- Fixed stub in one cheek of a robot's forearm fork. The wrist swings on it, and a fast gear shaft runs through it.
- Distances run outward from the wrist's centre along the swing axis.
- Cheek: 74 mm bore from the inner face at 46 up to a seat at 53, in a recess of 90 mm; six M4 threads on 82 mm. A shim of 0.1 to 0.9 mm, normally 0.5, lies on the seat to set the gear.
- Wrist: ball bearing with a 35 mm bore at 37 to 44; lip seal for 35 mm at 30 to 36. Another bearing already locates the wrist endways.
- Gear shaft: two bearings 15 × 28 × 7 at 35 and 47; lip seal 15 × 24 × 5 at 28.5; the gear's back is at 28.
- A belt pulley begins at 66.
- About 0.6 kN from the wrist at rest; shaft up to 5,100 rpm; wrist 400°/s.
- 1,500 a year.

Everything here depends on bores and journals that share one axis, so the piece is turned, with bore and seats cut in one chucking. The load is small: 0.6 kN, 5.5 mm from the cheek, bends the 3.5 mm wall with about 1 MPa. Aluminium 6061-T6 is enough.

It is too soft for a rubbing lip, though. The outside is therefore hard anodised, with the seats masked. The 34.98 mm journal carries the wrist's seal and lets its bearing slide. The next shoulder stands 0.5 mm clear, so the two wrist bearings can't be forced against each other.

Inside, a 24 mm pocket takes the shaft's seal and a 27.99 mm bore grips both small bearings. They go in from outside against a shoulder, and a circlip groove at 54 closes the stack. The 89.5 mm flange is 4 mm thick and rests on the shim. Its six M4 heads end about 4.5 mm short of the pulley.

The part in FreeCAD (millimetres):

```python
"""Cross housing."""

import math
import FreeCAD as App
import Part
from FreeCAD import Vector

LEAD_IN = 0.5
PILOT_PLAY = 0.04  # comes off every spigot, twice over 100
PRESS = 0.02  # aluminium seats are warmed to take their bearings
FLOAT = 0.5  # end room at a second bearing, where a reducer already locates the shaft
CLEARANCE = {3: 3.4, 4: 4.5, 5: 5.5, 6: 6.6, 8: 9, 10: 11, 12: 13.5, 16: 18}


def bolt_circle(d, count, level):
    angles = [2 * math.pi * k / count for k in range(count)]
    return [Vector(d / 2 * math.cos(a), d / 2 * math.sin(a), level) for a in angles]


def turned(profile):
    """Revolves a closed profile in the XZ plane about the z axis."""
    face = Part.Face(Part.makePolygon(profile + profile[:1]))
    return face.revolve(Vector(0, 0, 0), Vector(0, 0, 1), 360)


def stepped(outside, inside, edge=LEAD_IN):
    """The profile of a round piece from rows of (diameter, from, to); every outer corner is chamfered."""
    out = [Vector(d / 2, 0, z) for d, *ends in outside for z in ends]
    bore = [Vector(d / 2, 0, z) for d, *ends in inside for z in ends]
    sharp, profile = out + bore[::-1], []
    for before, corner, after in zip(sharp[-1:] + sharp[:-1], sharp, sharp[1:] + sharp[:1]):
        legs = (before - corner, after - corner)
        convex = legs[0].cross(legs[1]).y > 0
        if convex and min(leg.Length for leg in legs) > 1.5 * edge:
            profile += [corner + leg * (edge / leg.Length) for leg in legs]
        else:
            profile.append(corner)
    return profile


THIN_BEARING = (35, 47, 7)  # 6807
CHEEK_RECESS = 53
WRIST_HALF = 44


def spigot(d):
    return d - PILOT_PLAY * (2 if d > 100 else 1)


MITRE_BACK = 28
GEAR_BEARING, CIRCLIP = (15, 28, 7), (29.4, 1.2)  # 6902, sealed; DIN 472 groove and thickness
CROSS_SEAL, CROSS_SEAL_SEAT = (15, 24, 5), (MITRE_BACK + 0.5, MITRE_BACK + 5.5)  # it keeps the gears' grease from the belt
CROSS_BEARINGS = (35, 47)
SHIM = 0.5
FLANGE = (CHEEK_RECESS + SHIM, 57.5)
CROSS_HOUSING = (
    [
        (THIN_BEARING[0] - PILOT_PLAY / 2, CROSS_SEAL_SEAT[0], WRIST_HALF + FLOAT),
        (38, WRIST_HALF + FLOAT, 46),
        (spigot(74), 46, FLANGE[0]),
        (89.5, *FLANGE),
    ],
    [
        (CROSS_SEAL[1], *CROSS_SEAL_SEAT),
        (22, CROSS_SEAL_SEAT[1], CROSS_BEARINGS[0]),
        (GEAR_BEARING[1] - PRESS / 2, CROSS_BEARINGS[0], FLANGE[1]),
    ],
)

housing = turned(stepped(*CROSS_HOUSING))

# circlip groove
start = CROSS_BEARINGS[1] + GEAR_BEARING[2]
groove = Part.makeCylinder(CIRCLIP[0] / 2, CIRCLIP[1] + 0.1, Vector(0, 0, start))

# screw holes through the flange
holes = [
    Part.makeCylinder(CLEARANCE[4] / 2, FLANGE[1] - FLANGE[0] + 2, spot)
    for spot in bolt_circle(82, 6, FLANGE[0] - 1)
]

result = housing.cut([groove] + holes)
Part.show(result)
```
